In a telescopic ladder, each sliding tube carries a small sprung part near its lower end. It rubs on the next larger tube to slow the section, and stops it at full lift.

- It comes out through a 16 mm round hole in the sliding tube and bears on the larger tube's bore. One part must serve bores from 33.6 to 57.6 mm.
- Behind the hole is a plastic housing, flat on top about 4.5 mm above the hole's axis. It tapers from 15.9 mm at the mouth to 15.4 at its floor, 19.5 mm behind the bore's surface.
- A spring of 8.5 mm outside diameter, 17 mm long as fitted, stands on that floor, 1.5 mm below the hole's axis. It pushes with 7 to 62 N.
- At full lift a square ledge in the larger tube, 0.55 mm deep, comes 4.5 mm above the hole's axis and must be caught.
- The part also keeps the housing from leaving its tube.
- Rain and dust get in. 700,000 a year.

Rubbing dry on anodised aluminium calls for a plastic that wears slowly and doesn't swell, so the shoe is injection moulded acetal. It is a plug 15.6 mm in diameter and 12 mm long, drawn straight from the mould.

Its face is curved to a 16.5 mm radius, just under that of the smallest bore (16.8 mm), so the one shoe sits in every size without riding on its edges.

The top is cut flat 4.5 mm above the axis, to match the housing. The ledge thus meets a flat 12.7 mm wide instead of the crest of a cylinder. As the spring keeps the face on the bore, the middle of the flat catches the ledge's whole depth.

The first 2.5 mm is a solid nose; behind it the outside tapers by 0.75 degrees to follow the housing. A blind hole, 8.9 mm at its bottom and set 1.5 mm low, guides the spring. The body stays in the tube's hole and so pins the housing.

CAD program (CadQuery, mm):

```python
"""Brake shoe. Along z from its face, with +x up. It pins the housing in its tube, rubs in the next larger one, and its flat top meets that tube's ledge"""

import math

import cadquery as cq

DRAFT = 0.75
SHOE_D = 15.6
SHOE_TOP = 4.5
SHOE_L = 12
SHOE_NOSE = 2.5
SHOE_FACE_R = 16.5
BRAKE_D = 8.5
BRAKE_DROP = 1.5


def flatted(radius, flat):
    """A circle with a flat toward +x."""
    half = math.sqrt(radius**2 - flat**2)
    return (
        cq.Workplane("XY", origin=(0, 0, SHOE_NOSE))
        .moveTo(flat, -half)
        .lineTo(flat, half)
        .threePointArc((-radius, 0), (flat, -half))
        .close()
    )


nose = flatted(SHOE_D / 2, SHOE_TOP).extrude(-SHOE_NOSE - 1)
body = flatted(SHOE_D / 2, SHOE_TOP).extrude(SHOE_L - SHOE_NOSE, taper=DRAFT)
face = (
    cq.Workplane("YZ", origin=(-SHOE_D, 0, SHOE_FACE_R))
    .circle(SHOE_FACE_R)
    .extrude(2 * SHOE_D)
)
brake = cq.Solid.makeCone(
    BRAKE_D / 2 + 0.2,
    BRAKE_D / 2 + 0.35,
    SHOE_L - SHOE_NOSE,
    pnt=cq.Vector(-BRAKE_DROP, 0, SHOE_NOSE),
)
shoe = nose.union(body).intersect(face).cut(cq.Workplane(obj=brake))

result = shoe
```
